- Last rotating part in a small clockwork motor; it knocks a rocking pallet to and fro, which limits the speed.
- Datum: the middle between two plates, 0.5 mm thick with inner faces 13.2 mm apart; distances run toward the right plate. Bearing holes can suit.
- Driven by a 36-tooth wheel, module 0.4, shifted in by 0.4 module, 8.8 mm from this axis and lying at 3.0 to 4.4 mm. It must turn 4.5 times as fast as that wheel.
- The pallet lies at 5.25 to 6.45 mm. Its two horn tips stand 90° apart round this axis, 4.0 mm out when centred. One must enter as the other leaves.
- About 540 rpm, under 2 N mm, with little oil and as little noise as possible.
- 50,000 a year.

Light, quiet and nearly dry: acetal suits all three, and one moulding gives star, pinion and shaft without any joint to slip.

The ratio gives 8 pinion teeth, shifted out by 0.4 module to match the wheel. The pinion is 3 mm long, from 1.75 to 4.75 mm, and so overlaps the whole driving wheel.

For the horns to work in turn, 90° must be a whole number of teeth plus a half. Ten points at 36° make it two and a half. The points reach 4.7 mm before a 0.15 mm rounding, the roots 3.1 mm, so the horns engage by about half a millimetre. The star is 1.5 mm thick and shares 1 mm of width with the pallet.

Journals are 1.5 mm. Shoulders stand 0.15 mm off each plate, and a boss 0.2 mm high keeps the star's face from rubbing. From the pinion to the left bearing the shaft tapers from 2.4 to 2.1 mm.

CAD program (build123d, mm):

```python
"""Star wheel. Moulded in one with its pinion and its shaft.
z = 0 is the middle between the plates, but z runs toward the left plate, so the brief's distances are negative here."""

from math import acos, atan2, cos, degrees, pi, radians, sin, sqrt, tan
from build123d import *

def polar(r, angle):
    return r * cos(radians(angle)), r * sin(radians(angle))


X, Y, Z = Vector(1, 0, 0), Vector(0, 1, 0), Vector(0, 0, 1)
PLATE = 0.5  # thickness of the motor's two plates
PLAY = 0.1  # of a pin in its punched hole
LEAD = 0.2  # lead-in of pins and bores
LEG_Y = 0
LEG_L = 24.9
THROW = 1.5
GUIDE_RISE = 18
ROD_D = 2
SOLE_L = 34
LEG_SWING = degrees(atan2(THROW, GUIDE_RISE))
CRANK_Z = LEG_L * cos(radians(LEG_SWING)) + SOLE_L / 2 * sin(radians(LEG_SWING))
ROD_Z = CRANK_Z + GUIDE_RISE
MOTOR_X = 6.6
MODULE, PRESSURE, SHIFT, GREAT_TEETH, SECOND_TEETH, PINION_TEETH = 0.4, 20, 0.4, 48, 36, 8
PINION_TOOTH = (SHIFT, 0.8, 0.02)
ARBOR_WAY = 53
ESCAPE_WAY = 145
PALLET_WAY = 82
CRANK = Vector(LEG_Y, CRANK_Z)
ROD = Vector(LEG_Y, ROD_Z)
ARBOR = CRANK + Vector(polar(MODULE * (GREAT_TEETH + PINION_TEETH) / 2, ARBOR_WAY))
INNER_X = MOTOR_X - 0.15
END_X = MOTOR_X + 2 * PLATE
CORE_D = 4
ARBOR_SLOT = 0.6
SPRING_T = 0.2
SPRING_R = 2.38
SPRING_HALVES = 34
SPRING_BEND_R = 0.9
INNER_HALVES, INNER_PITCH, OUTER_PITCH = 14, 0.33, 0.45  # let down, the outer turns open further than the inner ones
EYE_TURN = 45
EYE_LAP = 3
EYE_GAP = 0.02
SHAFT_D, PINION_W, STAR_SHAFT_D = 1.5, 3, 2.4
STAR_TEETH, STAR_R, STAR_ROOT_R, STAR_W, STAR_BOSS_D, STAR_BOSS_H, PIN_BODY_D = 10, 4.7, 3.1, 1.5, 3.2, 0.2, 2.1


def outline(corners):
    """A polygon of corners (x, y) or (x, y, radius)."""
    edges, ends = [], []
    for (x, y, *radius), (a, b) in zip(corners, turns(corners)):
        run = radius[0] * tan(radians(a.get_angle(b) / 2)) if radius else 0
        ends.append((Vector(x, y) - a * run, Vector(x, y) + b * run))
        if run:
            edges.append(Edge.make_tangent_arc(ends[-1][0], a, ends[-1][1]))
    edges += [Edge.make_line(p[1], q[0]) for p, q in zip(ends, ends[1:] + ends[:1]) if (p[1] - q[0]).length > 1e-6]
    return filled(edges)


def filled(edges):
    face = Face(Wire(edges))
    return face if face.normal_at().Z > 0 else -face


def turns(points):
    """The directions before and after each point of a closed run."""
    spots = [Vector(p[:2]) for p in points]
    ways = [(b - a).normalized() for a, b in zip(spots, spots[1:] + spots[:1])]
    return list(zip(ways[-1:] + ways[:-1], ways))


def steps(start, lengths):
    """The half section (r, z) of a pin from (diameter, where it ends), with a lead-in at both ends."""
    side, z = [], start
    for d, end in lengths:
        side += [(d / 2, z), (d / 2, end)]
        z = end
    r0, r1 = side[0][0], side[-1][0]
    return [(0, start), (r0 - LEAD, start), (r0, start + LEAD), *side[1:-1], (r1, z - LEAD), (r1 - LEAD, z), (0, z)]


def half(corners):
    return Plane.XZ * outline(corners)


def gear(teeth, shift, addendum, backlash, turn=0):
    """Involute teeth, the first of them centred at the angle turn."""
    pitch, alpha = MODULE * teeth / 2, radians(PRESSURE)
    base, root, tip = pitch * cos(alpha), pitch + MODULE * (shift - 1.25), pitch + MODULE * (shift + addendum)
    at_base = (pi / 2 + 2 * shift * tan(alpha)) / teeth - backlash / 2 / pitch + tan(alpha) - alpha
    flank = [(r, degrees(at_base - tan(acos(base / r)) + acos(base / r))) for r in (base, (base + tip) / 2, tip)]
    edges, step = [], 360 / teeth
    for middle in (turn + k * step for k in range(teeth)):
        for s in (-1, 1):
            edges.append(Edge.make_three_point_arc(*[polar(r, middle + s * a) for r, a in flank]))
            edges.append(Edge.make_line(*[polar(r, middle + s * flank[0][1]) for r in (root, base)]))
        edges.append(Edge.make_line(*[polar(tip, middle + s * flank[2][1]) for s in (-1, 1)]))
        edges.append(Edge.make_line(polar(root, middle + flank[0][1]), polar(root, middle + step - flank[0][1])))
    return filled(edges)


def meshed(turn, way, teeth):
    """How a pinion stands, which lies in the direction way from a wheel that stands at turn."""
    return (way + 180 + 180 / PINION_TEETH - (turn - way) * teeth / PINION_TEETH) % (360 / PINION_TEETH)


def bearing_of(way):
    return degrees(atan2(way.Y, way.X))


def wound(start, moves, aside=0):
    """The edges along a strip that runs through moves (length, clockwise angle, radius), and where it ends and heads."""
    edges, here, way = [], Vector(start) + Y * aside, X
    for length, angle, radius in moves:
        if length:
            edges.append(Edge.make_line(here, here + way * length))
            here += way * length
        if angle:
            centre = here + way.cross(Z) * (aside + (radius if angle > 0 else -radius))
            end = centre + (here - centre).rotate(Axis.Z, -angle)
            edges.append(Edge.make_tangent_arc(here, way, end))
            here, way = end, way.rotate(Axis.Z, -angle)
    return edges, here, way


SPRING_COIL = [(0, 180, SPRING_R + (INNER_PITCH * min(k, INNER_HALVES) + OUTER_PITCH * max(k - INNER_HALVES, 0)) / 2)
               for k in range(SPRING_HALVES)]  # 580 long in 17 turns; tight on the core it has 22
SPRING_START = (0.2 - CORE_D / 2, (ARBOR_SLOT - SPRING_T) / 2)
KNEE_Y = SPRING_START[1] - SPRING_BEND_R
SPRING_KNEE = Vector(sqrt((SPRING_R - SPRING_BEND_R) ** 2 - KNEE_Y ** 2), KNEE_Y)
SPRING_MOVES = [(SPRING_KNEE.X - SPRING_START[0], 90 - bearing_of(SPRING_KNEE), SPRING_BEND_R), *SPRING_COIL]
_, COIL_END, COIL_WAY = wound(SPRING_START, SPRING_MOVES)
EYE_R = (ROD_D + PLAY + SPRING_T) / 2
EYE_ASIDE = COIL_END + COIL_WAY.cross(Z) * EYE_R
EYE_RUN = sqrt((ROD - ARBOR).length ** 2 - EYE_ASIDE.cross(COIL_WAY).length ** 2) - EYE_ASIDE.dot(COIL_WAY)
EYE_SLOPE = (2 * EYE_R - SPRING_T - EYE_GAP - (EYE_R + SPRING_BEND_R) * (1 - cos(radians(EYE_TURN)))) / sin(radians(EYE_TURN))
SPRING_MOVES += [(EYE_RUN, 180, EYE_R), (0, EYE_TURN, EYE_R), (EYE_SLOPE, -EYE_TURN, SPRING_BEND_R), (EYE_LAP, 0, 0)]
ARBOR_TURN = bearing_of(ROD - ARBOR) - bearing_of(EYE_ASIDE + COIL_WAY * EYE_RUN)
SECOND_TURN = meshed(ARBOR_TURN, ARBOR_WAY + 180, GREAT_TEETH)
STAR_TURN = PALLET_WAY - 90
STAR = [polar(*((STAR_ROOT_R, STAR_R)[k % 2 == 0], k * 180 / STAR_TEETH)) + (0.15,) for k in range(2 * STAR_TEETH)]

star_x = STAR_BOSS_H - INNER_X
pinion_x = star_x + STAR_W
with BuildPart() as wheel:
    revolve(half(steps(-END_X, [(SHAFT_D, -INNER_X), (STAR_BOSS_D, star_x), (SHAFT_D, END_X)])), Axis.Z)
    with Locations((0, 0, pinion_x + PINION_W)):
        Cone(STAR_SHAFT_D / 2, PIN_BODY_D / 2, INNER_X - pinion_x - PINION_W, align=(Align.CENTER, Align.CENTER, Align.MIN))
    extrude(Plane.XY.offset(star_x) * outline(STAR), STAR_W)
    turn = meshed(SECOND_TURN, ESCAPE_WAY, SECOND_TEETH) - STAR_TURN
    extrude(Plane.XY.offset(pinion_x) * gear(PINION_TEETH, *PINION_TOOTH, turn), PINION_W)

result = wheel.part
```
